Please design the propeller for a ducted underwater thruster that must push both ways.

- **Duct:** 250 mm bore.
- **Shaft:** 16 mm, in stainless steel like its pin. Measure along it from the shoulder that the hub sits against. A 5 mm cross pin, 36 mm long, has its axis 5 mm from that shoulder.
- **Nose nut:** 48 mm across, clamps the hub from the front, 50 mm from the shoulder.
- **Motor:** 12 N m at 1,500 rpm, 24 N m at peak.

It runs in seawater beside anodised aluminium. All six thrusters of a vehicle take the same part, so we need 24 a year. Our own mills have three axes, and the budget allows one modest tool.

Twisted blades are slow work on a three-axis mill, so I have the propeller investment cast in A356 from one wax die and hard anodised. Only the 16 mm bore is drilled, and that before the anodising, since bare aluminium would corrode against the stainless shaft. The drill is 16.1 mm, because a layer 0.05 mm thick narrows the bore by about as much.

Three blades reach 246 mm, which leaves 2 mm to the duct. Their sections are symmetrical lenses, so they work alike in both directions, and they thin from about 8 mm at the hub to 3 mm at the tip. A pitch of 185 mm advances 4.6 m/s at 1,500 rpm, somewhat faster than the jet that this power can drive.

Seen along the shaft, each blade spans about 60° of its 120°. The blades don't overlap, and the die can part along them.

The hub is 48 mm across, flush with the nut, and 50 mm long. A cast slot 5.2 mm wide and 8 mm deep takes the pin. At 24 N m each end of the pin presses with about 0.9 kN, or 18 MPa.

The model, in CadQuery:

```python
"""Propeller."""

import math
import cadquery as cq

Y, Z = cq.Vector(0, 1, 0), cq.Vector(0, 0, 1)
PROP_L = 50
PROP_D = 246
PROP_PITCH = 185
PROP_SHAFT = 16
DRIVE_PIN_Z = 5

BLADE, PROP_HUB_R = ((18, 34, 8), (50, 34, 7), (85, 31, 5), (PROP_D / 2 + 1, 28, 3)), 24  # sections: radius, length along the shaft, thickness


def blade_chord(radius, length):
    """From the middle of a section to its edge, at the pitch angle."""
    return cq.Vector(math.pi * radius * length / PROP_PITCH, length / 2, 0)


def blade_section(radius, length, thickness):
    half = blade_chord(radius, length)
    belly = Z.cross(half).normalized() * (thickness / 2)
    return (
        cq.Workplane("YZ", origin=(radius, 0, PROP_L / 2))
        .moveTo(-half.x, 1 - half.y)
        .threePointArc(belly, half + Y)
        .lineTo(half.x, half.y - 1)
        .threePointArc(belly * -1, half * -1 - Y)
        .close()
        .val()
    )


def drive_slot():
    return cq.Workplane("XY").rect(5.2, 38).extrude(DRIVE_PIN_Z + 3).edges("|Z").fillet(1)


def propeller_casting():
    blade = cq.Workplane(obj=cq.Solid.makeLoft([blade_section(*row) for row in BLADE]))
    blade = blade.intersect(cq.Workplane("XY").circle(PROP_D / 2).extrude(PROP_L))

    casting = cq.Workplane("XY").circle(PROP_HUB_R).extrude(PROP_L).rotate((0, 0, 0), (0, 0, 1), 60)
    for angle in (0, 120, 240):
        casting = casting.union(blade.rotate((0, 0, 0), (0, 0, 1), angle))

    casting = (
        casting.edges()
        .filter(
            lambda e: e.geomType() == "BSPLINE"
            and Z.cross(e.positionAt(0.5)).Length < PROP_HUB_R + 0.1
            and e.Length() > 10
        )
        .fillet(2)
    )
    return casting.cut(drive_slot())


def make_propeller():
    return propeller_casting().cut(cq.Workplane("XY").circle(PROP_SHAFT / 2).extrude(PROP_L))


result = make_propeller()
```
